- This conductor joins a battery cell's wound cathode to the aluminium plate under its positive terminal. It is the middle one of three and carries about 12 A continuous, 30 A for 10 s.
- Heights count from the roll's top face, distances from the cell's axis.
- The cathode is 0.02 mm aluminium foil, 57.2 mm tall, with its upper edge at -2 mm. The conductor leaves the roll at 9.8 mm.
- It crosses the axis on top of the inner conductor, whose film wrap ends at 0.725 mm. Its own wrap adds 0.025 mm a side.
- On the far side it turns back inside the inner conductor's fold, at 9.8 mm. There it joins that conductor's flat end, underside at 2.7 mm. The outer conductor nests inside it.
- The plate stays clear within 2.9 mm of the axis. Gas holes leave a band 6.4 mm wide.
- The plate is connected on edge above the open can, then swung in once.
- Surroundings: electrolyte, -40 to 80 °C.
- 5 million a year.

The conductor is welded to foil at one end and, through the inner conductor, to the plate at the other. Foil and plate are aluminium, so it is aluminium strip too, cut to length and folded when the plate is swung in.

The section is 4 x 0.2 mm. In the pulse it carries 30 / 0.8 = 37.5 A/mm², which it can stand only briefly and with the roll taking heat away; this is to be tested. The 4 mm width leaves 1.2 mm to the gas holes on each side.

It laps the foil by 43 mm of its 57.2 mm height, so current enters along most of the web. About 27.5 mm stands free of the roll. That length runs past the axis and back, and gives the slack to hold the plate on edge for welding.

The far fold has an inner radius of 0.6 mm, nearly three thicknesses, which is gentle for half-hard strip. The end stops 3.5 mm from the axis, 0.6 mm outside the plate's clear centre.

The model, in FreeCAD:

```python
"""Middle positive tab.

z = 0 is the roll's top face. y = 0 is the tab's inner face where it leaves the roll; the cell's axis is at y = -9.81.
"""

import math

import FreeCAD as App
import Part
from FreeCAD import Vector

CELL_H = 71
SLEEVE_T = 0.1
WASHER_T = 0.4
FLOOR_T = 1
MOUTH_T = 0.5
GASKET_WALL = 0.6
CAP_T = 0.8
DISC_T = 0.45
SPACER_T = 0.7
PLATE_T = 0.8
CORE_D = 4
ROLL_H = 61.2
SEPARATOR_T, FOIL_T = 0.025, 0.02
CATHODE_COAT, ANODE_COAT = 0.037, 0.053  # on each face; the hard carbon holds 1.15 times the cathode's charge
PLIES = 7
TAB_W, TAB_T, TAB_BEND, TAB_LAP = 4, 0.2, 0.3, 45
NEGATIVE_T = 0.3  # the nickel tabs are thicker than the aluminium ones, for the pulse current
POSITIVE_TURNS = (2, 4, 5)  # the turns that carry a tab
FOLD_Y, PAD_Y = -10, -3.5  # of the positive tabs
TAPE_T = 0.05
WRAP_T = 0.025
TOP_T = 0.2
BOTTOM_T = 0.7
Z_CRIMP = CELL_H - SLEEVE_T - WASHER_T
Z_HEM = Z_CRIMP - MOUTH_T - GASKET_WALL
Z_CAP = Z_HEM - DISC_T - CAP_T
Z_DISC = Z_CAP - DISC_T
Z_PLATE = Z_DISC - SPACER_T - PLATE_T
Z_FLOOR = SLEEVE_T + FLOOR_T
Z_ROLL = Z_FLOOR + NEGATIVE_T + BOTTOM_T
Z_ROLL_TOP = Z_ROLL + ROLL_H
SEPARATOR_TURN = PLIES * SEPARATOR_T
CATHODE_TURN = PLIES * (FOIL_T + 2 * CATHODE_COAT)
ANODE_TURN = PLIES * (FOIL_T + 2 * ANODE_COAT)
PITCH = CATHODE_TURN + ANODE_TURN + 2 * SEPARATOR_TURN
CATHODE_R = CORE_D / 2 + SEPARATOR_TURN
POSITIVE_Y = [CATHODE_R + turn * PITCH + TAPE_T + WRAP_T for turn in POSITIVE_TURNS]
WRAPPED_T = TAB_T + 2 * WRAP_T
RUN_Z = [TOP_T + TAB_BEND + k * WRAPPED_T for k in range(len(POSITIVE_TURNS))]


def strip(t, *corners):
    """The section of a sheet of thickness t that lies to the left of the line through the corners."""
    ways = [Vector(b[0] - a[0], b[1] - a[1], 0).normalize() for a, b in zip(corners, corners[1:])]
    back = []
    for corner, a, b in zip(corners, ways[:1] + ways, ways + ways[-1:]):
        p = Vector(corner[0], corner[1], 0) + Vector(0, 0, 1).cross(a + b) * (t / (1 + a.dot(b)))
        back.append((p.x, p.y, *(r - t if a.cross(b).z > 0 else r + t for r in corner[2:])))
    return section(*corners, *reversed(back))


def section(*corners):
    """A face in the YZ plane with corners (y, z) or, rounded, (y, z, radius)."""
    points = [Vector(0, c[0], c[1]) for c in corners]
    bends = []
    for corner, before, p, after in zip(corners, points[-1:] + points, points, points[1:] + points[:1]):
        if len(corner) == 2:
            bends.append((p,))
            continue
        radius = corner[2]
        a, b = (before - p).normalize(), (after - p).normalize()
        half = a.getAngle(b) / 2
        reach = radius / math.tan(half)
        middle = p + (a + b).normalize() * (radius / math.sin(half) - radius)
        bends.append((p + a * reach, middle, p + b * reach))
    edges = []
    for bend, following in zip(bends, bends[1:] + bends[:1]):
        if len(bend) == 3:
            edges.append(Part.Arc(*bend).toShape())
        edges.append(Part.LineSegment(bend[-1], following[0]).toShape())
    return Part.Face(Part.Wire(edges))


k = 1

low, high = RUN_Z[k], Z_PLATE - Z_ROLL_TOP - k * TAB_T
fold, end, bend = FOLD_Y + k * WRAPPED_T - POSITIVE_Y[k], PAD_Y - POSITIVE_Y[k], (high - low) / 2 - TAB_T
profile = strip(TAB_T, (end, high), (fold, high, bend), (fold, low, bend), (0, low, TAB_BEND), (0, -TAB_LAP))
tab = profile.translated(Vector(-TAB_W / 2, 0, 0)).extrude(Vector(TAB_W, 0, 0))

result = tab
Part.show(result)
```
